First reduction in a toy gearbox: it takes the drive from a motor round a right angle to a parallel-shaft train. It runs loose on a fixed 2.0 mm steel pin. Datum: the pin's axis, and y along it from the point where the motor's axis crosses.

- Motor pinion: nylon, 10 teeth, module 0.5, 20 degrees, shift +0.3, tip radius 3.125 mm, root radius 1.975 mm. It lies 3.9 to 9.9 mm from the pin's axis.
- Driven wheel: nylon, 41 teeth, shift −0.3, on a parallel axis 13 mm away, from y = −0.8 to 1.2 mm. Its hub, beyond y = 1.2 mm, leaves 9.6 mm of radius round the pin.
- End faces on the pin: a gear hub at y = −1.5 mm, and a housing boss 4.6 mm across at y = 10.2 mm.

The motor turns at 3,500 rpm and this gear should do about 1,100. Stall torque at the motor is 1.4 mN m. 60,000 a year.

3,500 to 1,100 rpm from a 10-tooth pinion takes 32 crown teeth. At 13 mm from a 41-tooth wheel, module 0.5 leaves 11 teeth for the small spur pinion. Both sets are moulded as one piece, in acetal because both mates are nylon.

The crown teeth stand on a 1.4 mm disc at 7.9 to 8.9 mm radius. The disc ends at 9.05 mm, which clears the neighbouring hub by 0.55 mm. Tooth tips are at y = 2.25 mm, 0.27 mm short of the motor pinion's root.

The mesh pushes the gear toward the housing, so a hub runs back to y = 10.1 mm and takes the thrust there. It also makes the bore 11.4 mm long, which keeps the disc from wobbling. The bore is 2.15 mm on the 2.0 mm pin.

A gate mark on that thrust face would rub. The gate therefore sits on a rib beside the hub, 3.3 mm from the axis and outside the 4.6 mm boss.

The part in build123d (millimetres):

```python
"""Crown gear. The pin's axis is drawn as z, so z here is the brief's y."""

import functools
import math
from build123d import *

DRAFT = 1.0  # degrees
FINE_DRAFT = 0.6  # on the gate's rib
PLAY = 0.2  # running and end play
LEAD_IN = 0.3
MODULE, PRESSURE_ANGLE, SHIFT, BACKLASH = 0.5, 20, 0.3, 0.08
MOTOR_TEETH, CROWN_TEETH = 10, 32
CROWN_PINION = 11
PIN_D = 2.0
GEAR_ROOM = 10.0
PIN_HUB_R = 2.2
PIN_BORE = PIN_D + 0.15
PINION_TOOTH, WHEEL_TOOTH = (0.95, 1.35), (1.1, 1.25)  # addendum and dedendum in modules: long teeth stay in mesh with the bearings' play
CROWN_BAND, CROWN_TIP_Y, CROWN_ROOT_Y, CROWN_DISC = (7.9, 8.9), 2.25, 3.3, 1.4
CROWN_HUB_Y = GEAR_ROOM + PLAY / 2  # the mesh pushes this end against the shell
CROWN_END_Y = -1.3
CROWN_GATE, GATE_RIB = (3.3, 0, CROWN_HUB_Y), 1.4  # this one stands on a rib beside the hub, and passes outside the shell's boss


def slope(degrees):
    return math.tan(math.radians(degrees))


def polar(radius, degrees):
    return radius * math.cos(math.radians(degrees)), radius * math.sin(math.radians(degrees))


def outline(points, radius=0.0):
    """A polygon with round corners: one radius for all, or one for each point."""
    radii = radius if isinstance(radius, (tuple, list)) else [radius] * len(points)
    turning = sum(a[0] * b[1] - a[1] * b[0] for a, b in zip(points, [*points[1:], points[0]]))
    with BuildSketch(mode=Mode.PRIVATE) as shape:
        Polygon(*(points if turning > 0 else points[::-1]), align=None)
        for point, r in zip(points, radii):
            if r:
                fillet(shape.vertices().sort_by_distance((*point, 0))[0], r)
    return shape.sketch


def blade(profile, thick, root, way=1):
    """A plate with this x-z profile, `thick` at the level `root` and thinning by the draft up (way 1) or down (-1)."""
    box = profile.bounding_box()
    levels = (box.min.Y - 1, box.max.Y + 1)
    low, high = (thick / 2 - way * (z - root) * slope(FINE_DRAFT) for z in levels)
    wedge = outline([(-low, levels[0]), (low, levels[0]), (high, levels[1]), (-high, levels[1])])
    with BuildPart(mode=Mode.PRIVATE) as plate:
        with BuildSketch(Plane.XZ):
            add(profile)
        extrude(amount=thick, both=True)
        with BuildSketch(Plane.YZ):
            add(wedge)
        extrude(amount=box.diagonal + box.center().length, both=True, mode=Mode.INTERSECT)
    return plate.part


def boss(radius, start, end, chamfered=0.0):
    """A drafted round boss on the z axis that narrows from `start` to `end`."""
    tip, way = radius - abs(end - start) * slope(DRAFT), math.copysign(1, end - start)
    nose = [(tip, end - way * chamfered), (tip - chamfered, end)] if chamfered else [(tip, end)]
    return turned([(0, start), (radius, start), *nose, (0, end)])


def turned(points, radius=0.0, arc=360):
    """The solid of revolution about z of these (r, z) points, symmetric about +x."""
    section = outline(points, radius)
    with BuildPart(mode=Mode.PRIVATE) as solid:
        with BuildSketch(Plane.XZ.rotated((0, 0, -arc / 2 if arc < 360 else 0))):
            add(section)
        revolve(axis=Axis.Z, revolution_arc=arc)
    return solid.part


def bore(diameter, start, end, lead=LEAD_IN, draft=0.0):
    """A hole on the z axis with a lead-in at `start`; a drafted one has its size half-way down."""
    way, taper = math.copysign(1, end - start), abs(end - start) / 2 * slope(draft)
    return turned([(0, start), (diameter / 2 + taper + lead, start), (diameter / 2 + taper, start + way * lead), (diameter / 2 - taper, end), (0, end)])


def half_tooth(teeth, shift, radius):
    """Half the angle (radians) of an involute tooth at this radius."""
    involute = lambda angle: math.tan(angle) - angle
    pressure, pitch_r = math.radians(PRESSURE_ANGLE), MODULE * teeth / 2
    thick = MODULE * (math.pi / 2 + 2 * shift * math.tan(pressure)) - BACKLASH / 2
    return thick / 2 / pitch_r + involute(pressure) - involute(math.acos(min(1, pitch_r * math.cos(pressure) / radius)))


def spur(teeth, shift):
    """An involute gear's outline, with a tooth on +x."""
    pitch_r = MODULE * teeth / 2
    addendum, dedendum = PINION_TOOTH if shift > 0 else WHEEL_TOOTH
    root, tip = pitch_r + MODULE * (shift - dedendum), pitch_r + MODULE * (shift + addendum)
    base = max(root, pitch_r * math.cos(math.radians(PRESSURE_ANGLE)))
    radii = [base + (tip - base) * t for t in (0, 0.15, 0.4, 0.7, 1)]
    at = lambda k, r, hand: polar(r, 360 * k / teeth + hand * math.degrees(half_tooth(teeth, shift, r)))
    with BuildSketch(mode=Mode.PRIVATE) as gear:
        with BuildLine():
            for k in range(teeth):
                for hand in (-1, 1):
                    Spline(*[at(k, r, hand) for r in radii])
                    if base > root:
                        Line(at(k, root, hand), at(k, base, hand))
                Line(at(k, tip, -1), at(k, tip, 1))
                Line(at(k, root, 1), at(k + 1, root, -1))
        make_face()
    return gear.sketch


def toothed(teeth, shift, start, end):
    profile = spur(teeth, shift)
    with BuildPart(mode=Mode.PRIVATE) as gear:
        with BuildSketch(Plane.XY.offset(min(start, end))):
            add(profile)
        extrude(amount=abs(end - start), dir=(0, 0, 1))
    return gear.part


def crown_section(radius):
    """A crown tooth at this radius: the rack tooth that rolls with the motor pinion there."""
    rolling = radius * MOTOR_TEETH / CROWN_TEETH
    pressure = math.acos(MODULE * MOTOR_TEETH / 2 * math.cos(math.radians(PRESSURE_ANGLE)) / rolling)
    half = rolling * (math.pi / MOTOR_TEETH - half_tooth(MOTOR_TEETH, SHIFT, rolling)) - BACKLASH * 0.6
    tip, root = (half + (z - rolling) * math.tan(pressure) for z in (CROWN_TIP_Y, CROWN_ROOT_Y))
    return outline([(-tip, CROWN_TIP_Y), (tip, CROWN_TIP_Y), (root, CROWN_ROOT_Y), (-root, CROWN_ROOT_Y)])


@functools.cache
def make_crown_gear():
    with BuildPart(mode=Mode.PRIVATE) as tooth:
        for radius in CROWN_BAND:
            with BuildSketch(Plane.YZ.offset(radius)):
                add(crown_section(radius))
        loft(ruled=True)
    foot, reach = CROWN_ROOT_Y + CROWN_DISC / 2, CROWN_GATE[0] + GATE_RIB / 2
    gate_rib = blade(outline([(0, foot), (reach + 0.1, foot), (reach, CROWN_HUB_Y), (0, CROWN_HUB_Y)]), GATE_RIB, foot)
    with BuildPart() as gear:
        add(turned([(0, CROWN_ROOT_Y), (CROWN_BAND[1] + 0.15, CROWN_ROOT_Y), (CROWN_BAND[1] + 0.15, CROWN_ROOT_Y + CROWN_DISC), (0, CROWN_ROOT_Y + CROWN_DISC)]))
        with PolarLocations(0, CROWN_TEETH):
            add(tooth.part)
        add([toothed(CROWN_PINION, SHIFT, CROWN_END_Y, CROWN_ROOT_Y), boss(PIN_HUB_R + 0.1, CROWN_ROOT_Y + CROWN_DISC, CROWN_HUB_Y)])
        add(gate_rib)
        add(bore(PIN_BORE, CROWN_HUB_Y, CROWN_END_Y, 0.2), mode=Mode.SUBTRACT)
    return gear.part


result = make_crown_gear()
```
